The cable that feeds the servo drives of a machine tool has a braided screen. Where it comes onto the drive panel, the bared screen must be connected to the panel and the cable held in place.

- Cable: 13 mm over the screen, lying straight on the panel. It must not be crushed.
- Panel: flat galvanised sheet, earthed, with two M5 threads 17 mm either side of the cable's axis. The screw heads are 9.5 mm across.
- The screen should touch metal on several sides, and the contact must last for years without care.
- Load: the cable's own weight and a tug during wiring; no motion.
- Inside a closed cabinet, up to 40 °C.
- One per cabinet, 150 a year.

The clamp has to be a good contact first and a holder second. It is a small hat of 1.5 mm DC01, 13 mm wide and 12 mm high inside, so the screen meets the crown, both walls and the panel. The screws press the cable by 1 mm, 8% of its thickness. Then the brims rest on the panel, and the cable can't be squeezed below 12 mm.

At 13 mm inside, nothing would press on the screen. A cable or a bend a few tenths of a millimetre off would leave it loose, with no lasting contact and no hold against a tug. With 1 mm of squeeze, the same few tenths still leave it pressed.

The finish is zinc, because paint would insulate the screen and bare steel would rust under it. Zinc also suits the galvanised panel.

The brims make it 46 mm long, with 5.5 mm holes 34 mm apart. A 9.5 mm screw head then clears the bend at the foot of the wall by 2.7 mm and sits flat. The band is 14 mm wide, which leaves 4 mm of metal on each side of a hole.

The blank is laser cut and formed with four bends.

The part in FreeCAD (millimetres):

```python
"""Screen clamp."""

import FreeCAD as App
import Part
from FreeCAD import Vector

CASE_SHEET = 1.5
FEED_CABLE_D = 13
SCREEN_SQUEEZE = 1  # the tightened clamp presses the cable by this
CLEAR = {3: 3.4, 4: 4.5, 5: 5.5, 6: 6.6, 8: 9, 10: 11}  # ISO 273


def hat(brim, crown, h, t, width):
    """A hat of sheet on its brim: widths and height outside."""
    a, b = brim / 2, crown / 2
    face = [(a, t), (b, t), (b, h), (-b, h), (-b, t), (-a, t)]
    other = [(a, 0), (b - t, 0), (b - t, h - t), (t - b, h - t), (t - b, 0), (-a, 0)]
    points = [Vector(-width / 2, y, z) for y, z in face + other[::-1]]
    sheet = Part.Face(Part.makePolygon(points + points[:1])).extrude(Vector(width, 0, 0))

    # Inside radius t, outside radius 2 t
    for r, levels in ((t, (t, h - t)), (2 * t, (0, h))):
        bends = []
        for e in sheet.Edges:
            c = e.CenterOfMass
            if abs(c.x) < 1e-4 and abs(c.y) < a - 1e-4 and any(abs(c.z - z) < 1e-4 for z in levels):
                bends.append(e)
        sheet = sheet.makeFillet(r, bends)
    return sheet


crown = FEED_CABLE_D + 2 * CASE_SHEET
clamp = hat(crown + 30, crown, FEED_CABLE_D - SCREEN_SQUEEZE + CASE_SHEET, CASE_SHEET, 14)
for y in (-(crown + 18) / 2, (crown + 18) / 2):
    clamp = clamp.cut(Part.makeCylinder(CLEAR[5] / 2, CASE_SHEET + 2, Vector(0, y, -1)))

result = clamp
Part.show(result)
```
